A motor controller has to stand upright behind its motor and shed its heat into the gearbox below. Measure x back from the plane 6.4 mm behind the motor, y across from the middle and z up from the gearbox's flat top.
- The board is 90 wide and 112 high, held by four M3 screws at y ±37, z 23 and 125, on the side away from the motor.
- Spacers keep it 3 mm off its support; a thermal pad 62 × 24 centred at y 8, z 94 bridges that gap.
- Two M5 screws in the gearbox are at x 44, y ±36.
- A vent plug 14 mm across stands at x 27, y 0 and must stay reachable.
- The housing is 108 mm wide inside.
- Expect jolts at every stair. We build 2,000 a year.

Two flat faces at right angles, one for the board and one for the gearbox, make this a single bend. It is laser cut from 3 mm 5052-H32, which folds without cracking and conducts well, and folded with a 3 mm inside radius.

The upright is 86 mm wide and 132 mm high, so it backs the pad and all four screws. The foot reaches 51 mm back, past the M5 screws at 44. An 18 mm hole clears the vent plug, so the plug comes out with the bracket in place.

Heat sets the thickness as much as strength does. From the pad down to the foot is 94 mm, through 86 × 3 mm of metal: every 10 W costs about 26 K. At 1.5 mm it would be double.

The same 3 mm takes tapped M3 holes with six turns of thread, so no nuts are needed behind the board.

CAD program (build123d, mm):

```python
"""Controller bracket."""

import math
from build123d import *

SHAFT_U = 182
WORM_CENTRES = 66
WORM_X = -WORM_CENTRES
PAN_SCREW = 36
PLUG_X = WORM_X + 19
MOUNT_U, MOUNT_HALF, MOUNT_H, MOUNT_FOOT, MOUNT_T = 108, 43, 132, 51, 3  # the controller's bracket
BOARD_HOLES = (74, 102)
BOARD_UP = 74
U = Vector(1, 0, 0)


def tan(angle):
    return math.tan(math.radians(angle))


def outline(points, plane=Plane.XY):
    """A sketch through corners (x, y) or (x, y, radius)."""
    clockwise = sum(a[0] * b[1] - a[1] * b[0] for a, b in zip(points, [*points[1:], points[0]])) < 0
    with BuildSketch(plane) as sketch:
        Polygon(*[p[:2] for p in points[::-1 if clockwise else 1]], align=None)
        for x, y, radius in (p for p in points if len(p) > 2 and p[2]):
            fillet(sketch.vertices().sort_by_distance((x, y, 0))[0], radius)
    return sketch.sketch


def turned(points):
    """The half section (r, z) of a round piece."""
    return outline(points, Plane.XZ)


TAP_DRILL = {3: 2.5, 4: 3.3, 5: 4.2, 6: 5, 8: 6.8, 10: 8.5}


def hole(at, along, d, depth, **more):
    """A drilled hole; depth is that of its full diameter."""
    return {"at": tuple(at), "along": tuple(along), "d": d, "depth": depth, **more}


def tapped(at, along, size, thread, depth):
    return hole(at, along, TAP_DRILL[size], depth, tap=size, tap_depth=thread)


def drilled(holes):
    """What drill, tap and countersink take away."""
    cuts = []
    for h in holes:
        r, mouth = h["d"] / 2, [(0, -1)]
        if "countersink" in h:
            mouth += [(h["countersink"] / 2, -1), (h["countersink"] / 2, 0), (r, h["countersink"] / 2 - r)]
        elif "tap" in h:
            mouth += [(h["tap"] / 2, -1), (h["tap"] / 2, h["tap_depth"]), (r, h["tap_depth"])]
        else:
            mouth += [(r, -1)]
        section = turned([*mouth, (r, h["depth"]), (0, h["depth"] + r / tan(59))]).face()
        cuts.append(Plane(h["at"], z_dir=h["along"]) * Solid.revolve(section, 360, Axis.Z))
    return cuts


PAN_SCREWS = [(WORM_X + i * PAN_SCREW, k * PAN_SCREW) for i in (-1, 1) for k in (-1, 1)]
BOARD_SCREWS = [(i * BOARD_HOLES[0] / 2, k * BOARD_HOLES[1] / 2) for i in (-1, 1) for k in (-1, 1)]
MOUNT_FOOT_HOLES = [*[(SHAFT_U + x - MOUNT_U, y, 5.5) for x, y in PAN_SCREWS[2:]], (SHAFT_U + PLUG_X - MOUNT_U, 0, 18)]
MOUNT_HOLES_UP = [tapped((MOUNT_T, y, BOARD_UP + z), -U, 3, MOUNT_T + 1.5, MOUNT_T + 3) for y, z in BOARD_SCREWS]

angle = [(0, 0, 2 * MOUNT_T), (MOUNT_FOOT, 0), (MOUNT_FOOT, MOUNT_T), (MOUNT_T, MOUNT_T, MOUNT_T), (MOUNT_T, MOUNT_H), (0, MOUNT_H)]
with BuildPart() as part:
    extrude(outline(angle, Plane.XZ), MOUNT_HALF, both=True)
    for x, y, d in MOUNT_FOOT_HOLES:
        with Locations((x, y)):
            Hole(d / 2, 2 * MOUNT_T)
    add(drilled(MOUNT_HOLES_UP), mode=Mode.SUBTRACT)

result = part.part
```
